Base plate of a wheeled hospital tower; 200 a year. Positions in mm from its axis.
- Casters on the four diagonals: plate 70×90, M6 holes 52 along the diagonal, 72 across; trail 25.
- No tipping when a fifth of the weight pushes 980 above the floor; passes an 800 door.
- 1,120 N, at worst on two casters.
- Cover, inside radius 268: M4 at radius 256, 15/75/105/165° and opposite.
- Column: M8 studs at radius 185, 50/130/230/310°.
- Ballasts: M4 from below, x ±41/±119/±197, y −95/107.
- Two 60 mm fans, M4 50×50, at (±161,−152); outlets (±158,166).
- Mains inlet 28 across, M3 31×31, at (0,−238).
- Trays: M5 at (±101,−198), (±36,236). Earth: M6 at (−128,−198).
- Lashing rods, 6 thick, at (±103,−212), (±149,−212).
- Drips on the axis must drain.

Tipping sets the outline. A fifth of the weight at 980 mm needs the wheel line 196 mm from the axis. With the casters at radius 320, their pivots stand 226 mm to the side, and 201 mm remains when the wheels swing in by their trail. Four tabs, 104 mm wide and reaching 357 mm, carry them; the plate is 574 mm wide and passes the door.

It is 12 mm S235, laser-cut. The thickness puts about 24 kg at the lowest place and gives the M6 caster screws thread in the plate itself. With 560 N on one caster, 86 mm beyond the tab's root, the stress is 19 MPa.

The disc between the tabs has a radius of 264 mm and fits inside the cover. The air openings are slots 10 mm wide, too narrow for a finger, and a 10 mm hole drains the middle. Hands meet the cut edges, so they are chamfered 0.5 mm on both faces.

The model, in FreeCAD:

```python
"""Chassis."""

import math

import FreeCAD as App
import Part
from FreeCAD import Vector

CLEAR = {3: 3.4, 4: 4.5, 5: 5.5, 6: 6.6, 8: 9}  # clearance holes
EDGE = 0.5  # lead-in chamfers and broken edges
CASTER_R = 320
CASTER_ANGLES = (225, 315, 45, 135)
CASTER_HOLES = (52, 72)
CHASSIS_R, CHASSIS_T = 264, 12  # a third of the tower's mass, and its lowest
TAB_W, TAB_REACH = 104, 357
TAB_CORNER_R = 5
TAB_CSK_D = 7  # breaks the mouths of the casters' tapped holes, which lie open on top of the tabs
LOOP_X = 126
LOOP_Y = -212
LOOP_W = 46
LOOP_ROD = 6
BLOCK_ANGLES = (15, 75, 105, 165)
BLOCK_R = 256
POST_R = 185
POST_HOLE = 8.4
POST_ANGLES = (50, 130, 230, 310)  # the ballasts lie between them; front and back stay open, for the switchgear and the controller
BALLAST_HOLES = (24, 226)
BALLAST_X, BALLAST_PITCH, BALLAST_Y = 41, 78, -119  # side by side, with 10 of air between them and 14 in the middle
BALLAST_XS = [side * (BALLAST_X + k * BALLAST_PITCH) for side in (-1, 1) for k in range(3)]
FAN_HOLES = 50
FAN_AT, OUTLET_AT = [(x, -152) for x in (161, -161)], [(x, 166) for x in (158, -158)]  # air comes in at the front, runs along the ballasts, and leaves at the back
GRILLE, GRILLE_W, DRAIN_D = ((-18, 40), (0, 56), (18, 40)), 10, 10  # too narrow for a finger
SWITCHGEAR_SCREWS = [(-101, -198), (101, -198)]
CONTROL_TRAY_SCREWS = [(-36, 236), (36, 236)]
INLET_Y = -238
INLET_D = 28
INLET_HOLES = 31
INLET_HOLE = INLET_D + 0.5
EARTH_AT = (-128, -198)


def at(r, angle):
    """A place on a circle round the tower, its x pointing outward."""
    turn = App.Rotation(Vector(0, 0, 1), angle)
    return App.Placement(turn.multVec(Vector(r, 0, 0)), turn)


def corners(size):
    return [Vector(x * size[0] / 2, y * size[1] / 2, 0) for x in (-1, 1) for y in (-1, 1)]


CASTER_SCREWS = [at(CASTER_R, a).multVec(c) for a in CASTER_ANGLES for c in corners(CASTER_HOLES)]
BALLAST_SCREWS = [Vector(x, BALLAST_Y + y, 0) for x in BALLAST_XS for y in BALLAST_HOLES]
FAN_SCREWS = [Vector(*fan) + c for fan in FAN_AT for c in corners((FAN_HOLES, FAN_HOLES))]
INLET_SCREWS = [Vector(0, INLET_Y, 0) + c for c in corners((INLET_HOLES, INLET_HOLES))]
COVER_SCREWS = [at(BLOCK_R, a + half).Base for half in (0, 180) for a in BLOCK_ANGLES]
LOOP_LEGS = [Vector(s * LOOP_X + x, LOOP_Y, 0) for s in (-1, 1) for x in (-LOOP_W / 2, LOOP_W / 2)]
TRAY_SCREWS = [Vector(*p) for p in SWITCHGEAR_SCREWS + CONTROL_TRAY_SCREWS]
CHASSIS_TAPPED = [(6, CASTER_SCREWS), (5, TRAY_SCREWS), (4, FAN_SCREWS), (3, INLET_SCREWS)]
CHASSIS_DRILLED = [(CLEAR[4], COVER_SCREWS + BALLAST_SCREWS), (CLEAR[6], [Vector(*EARTH_AT)]), (LOOP_ROD + 0.2, LOOP_LEGS), (POST_HOLE, [at(POST_R, a).Base for a in POST_ANGLES])]


def drill(d, place):
    """A cutter right through the plate."""
    return Part.makeCylinder(d / 2, CHASSIS_T + 2, Vector(place.x, place.y, -1))


def slot(x, y, length, width):
    """A cutter for a slot along x, right through the plate."""
    r = width / 2
    h = length / 2 - r
    z = -1
    wire = Part.Wire([
        Part.LineSegment(Vector(x - h, y - r, z), Vector(x + h, y - r, z)).toShape(),
        Part.Arc(Vector(x + h, y - r, z), Vector(x + h + r, y, z), Vector(x + h, y + r, z)).toShape(),
        Part.LineSegment(Vector(x + h, y + r, z), Vector(x - h, y + r, z)).toShape(),
        Part.Arc(Vector(x - h, y + r, z), Vector(x - h - r, y, z), Vector(x - h, y - r, z)).toShape(),
    ])
    return Part.Face(wire).extrude(Vector(0, 0, CHASSIS_T + 2))


def chassis_outline():
    """The disc with its four tabs, counterclockwise."""
    w, r = TAB_W / 2, TAB_CORNER_R
    root = math.sqrt(CHASSIS_R**2 - w**2)  # where a tab's side meets the disc
    k = r * (1 - math.sqrt(0.5))
    tab = [
        (root, -w), (TAB_REACH - r, -w), (TAB_REACH - k, k - w), (TAB_REACH, r - w),
        (TAB_REACH, w - r), (TAB_REACH - k, w - k), (TAB_REACH - r, w), (root, w),
    ]
    edges = []
    for angle in CASTER_ANGLES:
        p = [at(0, angle).multVec(Vector(x, y, 0)) for x, y in tab]
        next_tab = at(0, angle + 90).multVec(Vector(root, -w, 0))
        edges += [
            Part.LineSegment(p[0], p[1]).toShape(),
            Part.Arc(p[1], p[2], p[3]).toShape(),
            Part.LineSegment(p[3], p[4]).toShape(),
            Part.Arc(p[4], p[5], p[6]).toShape(),
            Part.LineSegment(p[6], p[7]).toShape(),
            Part.Arc(p[7], at(CHASSIS_R, angle + 45).Base, next_tab).toShape(),
        ]
    return Part.Wire(edges)


def chassis_blank():
    blank = Part.Face(chassis_outline()).extrude(Vector(0, 0, CHASSIS_T))
    openings = [drill(DRAIN_D, Vector(0, 0, 0))]  # drips on the axis run out here
    openings.append(drill(INLET_HOLE, Vector(0, INLET_Y, 0)))
    for offset, length in GRILLE:
        openings += [slot(x, y + offset, length, GRILLE_W) for x, y in FAN_AT + OUTLET_AT]
    return blank.cut(openings)


chassis = chassis_blank()
rims = [e for e in chassis.Edges if abs(e.CenterOfMass.z - CHASSIS_T / 2) > 1]
chassis = chassis.makeChamfer(EDGE, rims)  # hands meet the tabs, the rim and the grilles
chassis = chassis.cut([drill(d, p) for d, places in CHASSIS_TAPPED + CHASSIS_DRILLED for p in places])
csk_r = TAB_CSK_D / 2
chassis = chassis.cut([Part.makeCone(0, csk_r, csk_r, Vector(p.x, p.y, CHASSIS_T - csk_r)) for p in CASTER_SCREWS])

result = chassis
Part.show(result)
```
